This is the last gear of a robot's brush drive. It also has to turn the brush roller, which the owner pulls off and pushes on by hand.

The datum is the gear-side face of its ball bearing (8 x 16 x 5 mm), on the axis. Toward the roller:
- bearing from 0 to 5;
- felt washer, 8.4 bore, from 6.4 to 7.4;
- the roller's socket from 7.4: 5.8 mm square for 4 mm, then round, 8.4 across, for 5 more.

The other way, an acetal pinion spans 0.2 to 7.2. It has 12 teeth of module 0.8, 20 degrees, profile shift +0.35, at 15.2 mm centres. The wheel moulded onto the pinion, 34.6 mm across, spans 7.2 to 11 and reaches over this gear's axis, so the gear must end short of 7.2. The gear case's cover lies at 11.4.

The roller must tilt by 7 degrees as it comes off. Normal speed is 1,050 rpm, peak torque 0.28 N m. 60,000 a year.

Gear, journal and driver are moulded as one piece, so no joint has to carry the torque. PA6 is tough and runs well against the acetal pinion.

The centre distance gives 26 teeth: 0.8 x (12 + 26) / 2 = 15.2. A shift of -0.35 matches the pinion's. The teeth are 5.6 mm wide. At 0.28 N m they carry 0.28 / 0.0104 = 27 N, or about 20 MPa at the root with a form factor of 0.3.

A 10 mm shoulder rests on the bearing. The journal is 8.06 mm, a press fit in the inner ring, and runs on through to the felt.

The driver is a 5.6 mm square, 6 long. Its sides taper by 2 degrees, which with the socket's play lets the roller tilt off. Peak torsion in the square is about 8 MPa.

A stepped blind hole up the middle and a ring groove in the gear's face keep the sections even, so the teeth stay round. The gate sits on the hub, off the teeth and the bearing seat.

The part in CadQuery (millimetres):

```python
"""Roller drive gear. The bearing's gear-side face, the datum, lies at z = 2; the roller is toward -z."""

import math
import cadquery as cq

DEEP = 0.6  # draft of tall walls
TIGHT = 0.06
ROLLER_STAGES = [(0.8, 12, 42), (0.8, 12, 26)]
ROLLER_SQUARE = 5.6
SHIFT, BACKLASH = 0.35, 0.12  # profile shift of pinions, and play in modules


def polar(radius, angle):
    return radius * math.cos(math.radians(angle)), radius * math.sin(math.radians(angle))


def gear(module, teeth, shift):
    """Involute teeth at 20 degrees. A pinion has a tooth on +x, a wheel a gap on -x."""
    pressure = math.radians(20)
    pitch_r = module * teeth / 2
    base_r, tip_r, root_r = pitch_r * math.cos(pressure), pitch_r + module * (0.95 + shift), pitch_r - module * (1.25 - shift)

    def half_tooth(r):
        roll = math.acos(min(1, base_r / r))
        at_pitch = (math.pi / 2 + 2 * shift * math.tan(pressure) - BACKLASH) / teeth
        return math.degrees(at_pitch + math.tan(pressure) - pressure - math.tan(roll) + roll)

    flank = [root_r, (root_r + tip_r) / 2, tip_r]
    middles = [(k + 0.5 * (shift < 0)) * 360 / teeth for k in range(teeth)]
    outline = cq.Workplane("XY").moveTo(*polar(root_r, middles[0] - half_tooth(root_r)))
    for a in middles:
        rising, falling = ([polar(r, a + s * half_tooth(r)) for r in flank] for s in (-1, 1))
        onward = polar(root_r, a + 360 / teeth - half_tooth(root_r))
        outline = (
            outline.threePointArc(rising[1], rising[2])
            .lineTo(*falling[2])
            .threePointArc(falling[1], falling[0])
            .lineTo(*onward)
        )
    return outline.close()


def spur(stage):
    return gear(stage[0], stage[2], -SHIFT)


def level(z):
    return cq.Workplane("XY", origin=(0, 0, z))


square = (
    cq.Sketch()
    .rect(ROLLER_SQUARE, ROLLER_SQUARE)
    .vertices()
    .fillet(0.3)
)

result = (
    spur(ROLLER_STAGES[1]).extrude(8.4 - 2.8).translate((0, 0, 2.8))
    .cut(level(5.4).circle(14.6 / 2).circle(8.6 / 2).extrude(3))
    .union(level(2).circle(10 / 2).extrude(0.8))
    .union(level(-4.4).circle((8 + TIGHT) / 2).extrude(6.4))
    .union(level(-4.4).placeSketch(square).extrude(-6, taper=2))
    .cut(level(8.4).circle(4 / 2).extrude(-11.8, taper=DEEP))
    .cut(level(-3.4).circle(2.4 / 2).extrude(-5.6, taper=DEEP))
)
```
